- Holds the motor and gears of a floor robot's right wheel, and swings to let the wheel drop by 24 degrees.
- Datum: wheel axle; X ahead, Y up, Z outward. The motor's seating face is Z = 0.
- Pivot: 4 mm pin at (58, -12.5), between walls at Z -40.4 and 15.9.
- Axle: bush 8 × 8 from Z -5.4. The wheel hub's ring, 13 bore, reaches out to Z -3; hair must stay out.
- Gears, Z 2.8 to 11.4: 35.9 across at the axle, 29.6 at (21.7, 0), 21.7 at (39.3, -3.8). The last two run on 2 mm pins from Z 1. A lid closes at Z 12.
- Motor: at (48, 6.5), boss 6.4, two M3 holes 17 apart on a line at -40 degrees to X.
- Spring: pulls 6.5 N astern at (59, 29.5), Z 8.2.
- Wheel: 15.5 N at Z -10; 0.7 N m peak.
- 60,000 a year.

Gear centres must hold while spring and wheel pull on the same piece, day and night. Glass-filled nylon creeps little under such loads, and moulding puts these seats in one part.

The case is a tray with a 2 mm floor and 1.6 mm walls that follow the gears closely. The motor sits on the floor's other side, held by screws from inside the tray. A 12 mm boss carries the bush and reaches 3 mm into the hub's ring, so hair meets a narrow, overlapping gap.

The pivot runs in a tube nearly as long as the space between the walls, 55.7 mm, which leaves 0.3 mm free at each end. Two core pins meet in its bore, which narrows to about 4.1 mm at Z 4. The arm can therefore tilt on its pin by just under 1 degree, which I accept for a wheel that rests on a stop.

A lug, 6 × 3.5 mm, carries the spring's post. The post, 3 mm thick, is the weakest section: its root sees 6.5 × 4.7 / 2.65 = 12 MPa.

The part in CadQuery (millimetres):

```python
"""Right gear case."""

from math import acos, atan2, cos, degrees, dist, radians, sin, tan
import cadquery as cq

WALL, THIN = 2, 1.6
DRAFT, DEEP_DRAFT = 1, 0.6
PLAY = 0.3  # between mouldings that pass each other
BUSH_PRESS = 0.04
LIGHT_PRESS = 0.02
CLEAR_D = 3.2
SMALL_BOSS_D = 5
SMALL_PILOT_D = 1.75
TRACK = 210
TYRE_W = 18
ARM_X = TRACK / 2 + TYRE_W / 2 + 1  # the gear case's inner face
CASE_H = 12
PINION_TEETH = 12
WHEEL_STAGES = [(0.5, 42), (0.6, 48), (0.7, 50)]  # module and wheel teeth: 58.3 to 1
ARM_MOTOR, ARM_PIVOT, ARM_HOOK = (48, 6.5), (58, -12.5), (59, 29.5)
ARM_SCREWS = [(-21.5, 0), (31, 15.5), (32, -16.5)]
GEAR_Z0 = 2.8
GEAR_PIN_D = 2
GEAR_PIN_Z = 1
PIVOT_D = 4
LUG_W = 6
LUG_T = 3.5
WHEEL_MOTOR_HOLES = 17
WELL_X1 = 132.5
WING_X = 73
HOOK_D = 3


def polar(r, angle, about=(0, 0)):
    return about[0] + r * cos(radians(angle)), about[1] + r * sin(radians(angle))


def bearing_to(a, b):
    return degrees(atan2(b[1] - a[1], b[0] - a[0]))


def apex(a, from_a, b, from_b):
    """The point at these distances from a and b, on the right of the line from a to b."""
    span = dist(a, b)
    return polar(from_a, bearing_to(a, b) - degrees(acos((from_a**2 + span**2 - from_b**2) / (2 * from_a * span))), a)


def lean(height, draft=DRAFT):
    return height * tan(radians(draft))


def level(z):
    return cq.Workplane("XY", origin=(0, 0, z))


def cones(d, centres, z0, z1, draft=DRAFT):
    """Round solids of diameter d at z0 that narrow by the draft toward z1."""
    height, way = abs(z1 - z0), 1 if z1 > z0 else -1
    solids = [
        cq.Solid.makeCone(d / 2, d / 2 - lean(height, draft), height, cq.Vector(x, y, z0), cq.Vector(0, 0, way))
        for x, y in centres
    ]
    return cq.Workplane(obj=cq.Compound.makeCompound(solids))


def holes(d, centres, z0, z1):
    return level(z0).pushPoints(centres).circle(d / 2).extrude(z1 - z0)


def pilots(d, centres, z0, z1, draft):
    """Cored holes for tapping screws, which enter at z0."""
    return cones(d + lean(abs(z1 - z0), draft) / 2, centres, z0, z1, draft)


def lead_ins(d, centres, z, way):
    """Chamfers at the mouths of bores, which run up (1) or down (-1) from z."""
    return cones(d + 0.6, centres, z, z + 0.3 * way, 45)


WHEEL_SPANS = [module * (PINION_TEETH + count) / 2 for module, count in WHEEL_STAGES]
SECOND_AXIS = (WHEEL_SPANS[2], 0)
FIRST_AXIS = apex(SECOND_AXIS, WHEEL_SPANS[1], ARM_MOTOR, WHEEL_SPANS[0])
ARM_MOTOR_TURN = bearing_to(ARM_MOTOR, FIRST_AXIS) + 90
ARM_MOTOR_SCREWS = [polar(side * WHEEL_MOTOR_HOLES / 2, ARM_MOTOR_TURN, ARM_MOTOR) for side in (1, -1)]


def arm_room(grow, z0, z1):
    """The room of the gear train, grown by a wall."""
    room = (
        level(z0)
        .polyline([FIRST_AXIS, ARM_PIVOT, ARM_MOTOR])
        .close()
        .offset2D(2 + grow)
        .extrude(z1 - z0, taper=DEEP_DRAFT)
    )
    room = room.union(cones(24 + 2 * grow, [ARM_MOTOR], z0, z1, DEEP_DRAFT))
    for (module, count), at in zip(WHEEL_STAGES, (FIRST_AXIS, SECOND_AXIS, (0, 0))):
        room = room.union(cones(module * (count + 3.6) + 2 * grow, [at], z0, z1, DEEP_DRAFT))
    return room


def make_right_gear_case():
    tube_in, tube_out = WING_X + THIN + PLAY - ARM_X, WELL_X1 - THIN - PLAY - ARM_X
    gear_pins = [FIRST_AXIS, SECOND_AXIS]

    # the web keeps the wall solid between the lower screw boss and the two lobes beside it
    web = level(0).polyline([SECOND_AXIS, ARM_SCREWS[2], FIRST_AXIS]).close().extrude(CASE_H)
    lug = (
        level(0)
        .center(ARM_HOOK[0], (9 + ARM_HOOK[1]) / 2)
        .slot2D(ARM_HOOK[1] - 9 + LUG_W, LUG_W, 90)
        .extrude(LUG_T, taper=DRAFT)
    )
    case = (
        arm_room(THIN, 0, CASE_H)
        .union(cones(SMALL_BOSS_D + 0.4, ARM_SCREWS, 0, CASE_H, DEEP_DRAFT))
        .union(web)
        .union(lug)
        .cut(arm_room(0, CASE_H, WALL))
        .union(cones(HOOK_D, [ARM_HOOK], LUG_T, CASE_H - 1))
        .union(cones(9, [ARM_PIVOT], 0, tube_out, DEEP_DRAFT))
        .union(cones(9, [ARM_PIVOT], 0, tube_in, DEEP_DRAFT))
    )
    for end in (tube_out, -8):
        case = case.cut(cones(PIVOT_D + 0.36, [ARM_PIVOT], end, 4, DEEP_DRAFT))
    return (
        case.cut(cones(5.4, [ARM_PIVOT], tube_in, -8, DEEP_DRAFT))
        .union(cones(12, [(0, 0)], 0, -6))  # the hub's lip overlaps this boss
        .union(cones(5, gear_pins, WALL, GEAR_Z0 - 0.2))
        .cut(holes(8 - BUSH_PRESS, [(0, 0)], -5.4, WALL))
        .cut(holes(6, [(0, 0)], -6, 0))
        .cut(holes(GEAR_PIN_D - LIGHT_PRESS, gear_pins, GEAR_PIN_Z, GEAR_Z0))
        .cut(lead_ins(8 - BUSH_PRESS, [(0, 0)], WALL, -1))
        .cut(lead_ins(GEAR_PIN_D - LIGHT_PRESS, gear_pins, GEAR_Z0 - 0.2, -1))
        .cut(lead_ins(PIVOT_D + 0.36, [ARM_PIVOT], tube_out, -1))
        .cut(holes(6.6, [ARM_MOTOR], 0, WALL))
        .cut(holes(CLEAR_D, ARM_MOTOR_SCREWS, 0, WALL))
        .cut(pilots(SMALL_PILOT_D, ARM_SCREWS, CASE_H, WALL, DEEP_DRAFT))
    )


result = make_right_gear_case()
```
